This is the hub that joins two folding propeller blades to a motor shaft at up to 9,200 rpm and 0.44 N m. The aircraft has two, so 400 a year.

The shaft is 5 mm, with a flat, and stands 14 mm out of the motor. Its last 5 mm must stay free to centre the spinner. The spinner is 34 mm across and sits on the hub's rear face; it has two M2 threads, each 6 mm from the axis, in line with the blades.

Each blade weighs 8 g, with its centre of mass about 60 mm from the axis. Its root is 8 mm wide and turns on a 3 × 16 mm pin, 14 mm from the axis and square to both shaft and blade. A square heel, its side edges chamfered 0.9 mm, reaches 4.4 mm inward from the pin and must stop the blade when it stands straight out; the blade folds 87° aft. A fixed cowl with a 43 mm rim ends 1 mm ahead of the hub.

At 9,200 rpm each blade pulls with 0.008 kg × (963 rad/s)² × 0.06 m = 445 N. I mill the yoke from 6061-T6 and anodise it black.

It is a bar of 37 × 18 × 9 mm. The 9 mm thickness leaves the shaft's last 5 mm free. An 8.1 mm fork at each end takes the blade root between cheeks of 4.95 mm. Beside the pin hole the two cheeks keep 60 mm², so the pull gives only 7.5 MPa.

The fork's floor lies 9.5 mm from the axis, 0.1 mm from the blade's heel, and so stops the blade when it is straight out. The fork's inner corners have 1 mm radius, which a 2 mm cutter leaves. With the blade straight out they clear the chamfers of an 8 mm heel by 0.05 mm, where a 1.6 mm radius would catch them by up to 0.06 mm before the heel met the floor. The pin holes are 2.98 mm, which holds the pins by a press fit while the blades turn on them.

An M3 set screw from the side bears on the shaft's flat. The spinner's screws enter from the motor side, with their heads sunk 2.2 mm.

The model, in CadQuery:

```python
"""Yoke."""

import cadquery as cq

SHAFT_D = 5
YOKE = (37, 18, 9)
BLADE_PIN_R = 14
FORK_W = 8.1
FORK_R = 9.5
PRESS = 0.02
HUB_SCREW_R = 6
HUB_HEAD = (4.2, 2.2)
HUB_SCREWS = [(k * HUB_SCREW_R, 0) for k in (1, -1)]

# for 8 mm blade roots; the corners clear the heels' chamfers
forks = (
    cq.Workplane("XY")
    .pushPoints([(FORK_R + 10, 0), (-FORK_R - 10, 0)])
    .rect(20, FORK_W)
    .extrude(YOKE[2])
    .edges("|Z")
    .fillet(1)
)

yoke = (
    cq.Workplane("XY")
    .rect(*YOKE[:2])
    .extrude(YOKE[2])
    .edges("|Z")
    .fillet(2)
    .cut(forks)
    .faces(">Z")
    .workplane(origin=(0, 0, 0))
    .hole(SHAFT_D)
    .faces("<Z")
    .workplane(origin=(0, 0, 0))
    .pushPoints(HUB_SCREWS)
    .cboreHole(2.2, *HUB_HEAD)
    .copyWorkplane(cq.Workplane("XZ", origin=(0, -YOKE[1] / 2, YOKE[2] / 2)))
    .pushPoints([(BLADE_PIN_R, 0), (-BLADE_PIN_R, 0)])
    .hole(3 - PRESS)
    .copyWorkplane(cq.Workplane("ZX", origin=(0, YOKE[1] / 2, YOKE[2] / 2)))
    .hole(3, YOKE[1] / 2)  # M3 set screw on the shaft's flat
)

result = yoke
```
